In a jaw crusher this piece carries the rear end of the toggle and slides to set the gap; 20 a year. Datum: the toggle end's axis, x rearward, z up, y from the middle.

- Toggle seat: bar 1,000 long, 170 wide, back 135 behind the axis, facing 32 degrees below forward; screwed keepers beside it, and an end plate over each end, held by two M20 screws in the block's sides at y ±500.
- Shims 1,000 wide bear on the back at x 420.
- Side plates at y ±660. Fixed guide pads above: underside z 290, x 172 to 330, y 540 to 625 each side. Wedges push up from below at z -160.
- Two M48 jack nuts, body 80, flange 100 x 20, at y ±240, z 150.
- Travel 38 back, 48 forward. Weld beads line the rear corners near the side plates.

Thrust 2.14 MN, rising 30 degrees rearward; 7.7 MN in a rare overload. Jacking 50 kN a screw. Lifted in by crane.

The thrust splits into 1.86 MN rearward and 1.07 MN upward, so I need a deep body for the first and wings for the second. The body is 1,000 mm wide and 460 high. The wings reach y ±652, 8 mm clear of the side plates, and start at x 180. With the block fully back, 112 x 85 mm of each pad still bears: 56 MPa.

The wings' tops are cut down to z 290 from y 539.5 outward, so the pads' flanks guide the block with 0.5 mm of play. The wings stop 25 mm short of the back to clear the weld beads.

Cast steel in a full mould suits this bulk at 20 a year. Four upright openings of 100 x 150 mm lighten it and avoid one thick lump. They leave 400 mm of width in the thrust's path, about 10 MPa, and lie clear of the jack bores.

Seat slot, ways and nut bores are milled. Two M24 threads on top take lifting eyes.

The model, in CadQuery:

```python
"""Adjusting block."""

from math import cos, radians, sin
import cadquery as cq

SIDES = 1, -1
INSIDE = 660
SLIP = 0.1
CELL_R = 30
SEAT_RISE = 32
SEAT_HALF = 500
SEAT_FLOOR = 135
SEAT_FACE = 55
SEAT_W = 170
SLOT_R = 4
HEEL_W = 320
KEEPER_SCREW_AT = 115
KEEPER_SCREW_YS = (-350, 0, 350)
SEAT_END_SCREW = (-92, 118)
BLOCK_TOP, BLOCK_SOLE, BLOCK_BACK, BLOCK_BROW, WING_X, BLOCK_HALF = 300, -160, 420, 120, 180, INSIDE - 8  # the side plates stay as welded
WING_SHORT = 25
WAY_YS = (540, 625)
WAY_Z = BLOCK_TOP - 10
WAY_PLAY = 0.5
BLOCK_EYES = [(220, s * 245) for s in SIDES]
BLOCK_CORE, BLOCK_CORE_X, BLOCK_CORE_YS = (100, 150), 290, (-380, -105, 105, 380)
GUIDE_SOLE = BLOCK_TOP + 6
JACK_YS = (-240, 240)
JACK_Z = 150
JACK_THREAD = 180
JACK_NUT = {"body": 80, "length": 75, "flange": 100, "flange_h": 20}
JACK_BORES = (52, JACK_THREAD), (JACK_NUT["body"], JACK_NUT["length"] + 2), (JACK_NUT["flange"] + 2, JACK_NUT["flange_h"])  # in the block
TAP_DEPTH = 42
EYE_DEPTH = {16: 36, 24: 50}  # of the holes for DIN 580 eye bolts, by thread


def slanted(origin, angle, u, v=0):
    """The point u along and v across a line that leaves origin at angle."""
    c, s = cos(radians(angle)), sin(radians(angle))
    return origin[0] + u * c - v * s, origin[1] + u * s + v * c


def polar(r, angle):
    return slanted((0, 0), angle, r)


def at_y(point, y=0):
    """A point of the side view, at y."""
    return point[0], y, point[1]


BLOCK_ANGLE = 180 + SEAT_RISE


def side_view(y=0):
    return cq.Workplane("XZ", origin=(0, y, 0))


def band(u0, u1, v0, v1):
    return [(u0, v0), (u1, v0), (u1, v1), (u0, v1)]


def seat_face(origin, angle):
    """The face that takes a toggle seat, with the seat's slot, in the side view."""
    slot = SEAT_W / 2 + SLIP
    half = [(-SEAT_FACE, HEEL_W / 2), (-SEAT_FACE, slot), (-SEAT_FLOOR, slot)]
    return [slanted(origin, angle, u, -v) for u, v in half] + [slanted(origin, angle, u, v) for u, v in half[::-1]]


BLOCK_TOE = ((SEAT_FACE - BLOCK_SOLE * sin(radians(SEAT_RISE))) / cos(radians(SEAT_RISE)), BLOCK_SOLE)
BLOCK_WAYS = [BLOCK_TOE, (BLOCK_BACK, BLOCK_SOLE), (BLOCK_BACK, BLOCK_TOP), (BLOCK_BROW, BLOCK_TOP)]
BLOCK_SEAT = seat_face((0, 0), BLOCK_ANGLE)[:-1]
SLOT_CORNERS = BLOCK_SEAT[2:4]
WING_REBATES = [band(s * (WAY_YS[0] - WAY_PLAY), s * INSIDE, WAY_Z, GUIDE_SOLE) for s in SIDES]  # the guide ribs' pads run in them


def block_casting():
    """The block before it is drilled."""
    body = side_view(SEAT_HALF).polyline(BLOCK_WAYS + BLOCK_SEAT).close().extrude(2 * SEAT_HALF)
    for corner in SLOT_CORNERS:
        body = body.edges(cq.selectors.NearestToPointSelector(at_y(corner))).fillet(SLOT_R)
    wings = (
        side_view(BLOCK_HALF)
        .polyline(band(WING_X, BLOCK_BACK - WING_SHORT, BLOCK_SOLE, BLOCK_TOP))  # they clear the rear wall's welds when no shim is in
        .close()
        .extrude(2 * BLOCK_HALF)
    )
    cores = (
        cq.Workplane("XY", origin=(0, 0, -2 * BLOCK_TOP))
        .pushPoints([(BLOCK_CORE_X, y) for y in BLOCK_CORE_YS])
        .rect(*BLOCK_CORE)
        .extrude(4 * BLOCK_TOP)
        .edges("|Z")
        .fillet(CELL_R)
    )
    return body.union(wings).cut(cores)


block = block_casting()

# The M20 holes of the toggle seat's keepers and end plates
seat_plane = cq.Plane(
    origin=at_y(polar(-SEAT_FACE, BLOCK_ANGLE)),
    xDir=(0, 1, 0),
    normal=at_y(polar(-1, BLOCK_ANGLE)),
)
keepers = [(y, s * KEEPER_SCREW_AT) for s in SIDES for y in KEEPER_SCREW_YS]
block = block.cut(cq.Workplane(seat_plane).pushPoints(keepers).circle(20 / 2).extrude(TAP_DEPTH))
ends = [slanted((0, 0), BLOCK_ANGLE, SEAT_END_SCREW[0], s * SEAT_END_SCREW[1]) for s in SIDES]
for s in SIDES:
    block = block.cut(side_view(s * SEAT_HALF).pushPoints(ends).circle(20 / 2).extrude(s * TAP_DEPTH))

for d, depth in JACK_BORES:
    block = block.cut(
        cq.Workplane("YZ", origin=(BLOCK_BACK, 0, 0))
        .pushPoints([(y, JACK_Z) for y in JACK_YS])
        .circle(d / 2)
        .extrude(-depth)
    )

block = block.cut(
    cq.Workplane("XY", origin=(0, 0, BLOCK_TOP)).pushPoints(BLOCK_EYES).circle(24 / 2).extrude(-EYE_DEPTH[24])
)

for rebate in WING_REBATES:
    block = block.cut(cq.Workplane("YZ").polyline(rebate).close().extrude(BLOCK_BACK))

result = block
```
